A press slide runs on two vertical profile rails in front of two welded tube columns. The tube faces are not flat or straight enough for a rail; this part goes between.

- Column face: 76.2 mm wide, with 10 mm corner radii, and a 9 mm hole through the wall behind each of the rail's screws, where a tap can run out.
- Rail: 28 mm wide and 960 mm long, with twelve M8 screws on its centreline at 80 mm pitch, the first 40 mm from the end. They reach 11 mm below the rail's underside.
- The rail must be held straight sideways and parallel to the press's screw.
- The carriages' seals pass 4.5 mm above the rail's underside and reach 29.5 mm to each side of its centre.
- A carriage pulls on the rail with 2.1 kN in use, and with about 14 kN if one of the press's depth stops takes the drive's whole peak force.
- Twelve a year.

The column's flat is 76.2 − 2 × 10 = 56.2 mm wide, so a 50.8 mm flat bar lies fully on it. I saw the bar from 15.9 mm stock to the rail's 960 mm and weld it on in S235. Only then is the seat milled, to 12.7 mm, because welding would spoil any seat cut before.

The milling leaves a shoulder along one side, 14 mm from the rail's centre. The rail is pushed against it and is straight without measuring. The shoulder is 3.2 mm high, so the carriage seals pass over it with 1.3 mm to spare. Twelve M8 threads go right through the seat; 12.7 mm takes the screws' 11 mm without their ends touching the column. Even one thread alone would take the 14 kN, at about 14,000 / (π × 8 × 11 × 0.75) = 68 MPa of shear.

The part in OpenSCAD (millimetres):

```openscad
// Rail pad, laid on its back: y runs along the rail, and the face at z = 0 lies on the column.
//
// The rail lies against the shoulder at +x; seat and shoulder are milled parallel to the bore that carries the press's screw.

$fn = 96;
eps = 0.01;

LEAD_IN = 0.4;
RAIL_L = 960;
RAIL_PITCH = 80;
RAIL_HOLES = [for (k = [0:11]) RAIL_PITCH * (k - 5.5)];
RAIL_W = 28;
PAD_W = 50.8;
PAD_BAR = 15.875;
PAD_T = 12.7;

// The tools below cut down from z = 0.

module mouth(d, size = LEAD_IN) {
    translate([0, 0, -2 * size])
        cylinder(h = 2 * size + eps, r1 = d / 2 - size, r2 = d / 2 + size + eps);
}

// Tapped or reamed right through.
module sized_through(d, depth) {
    translate([0, 0, -depth - eps])
        cylinder(h = depth + 2 * eps, d = d);
    mouth(d);
}

module block(w, d, h) {
    translate([-w / 2, -d / 2, 0])
        cube([w, d, h]);
}

module pad() {
    difference() {
        block(PAD_W, RAIL_L, PAD_BAR);
        translate([(RAIL_W - PAD_W) / 2, 0, PAD_T])
            block(PAD_W, RAIL_L + 2 * eps, PAD_BAR);
        for (y = RAIL_HOLES)
            translate([0, y, PAD_T])
                sized_through(8, PAD_T);
    }
}

pad();
```
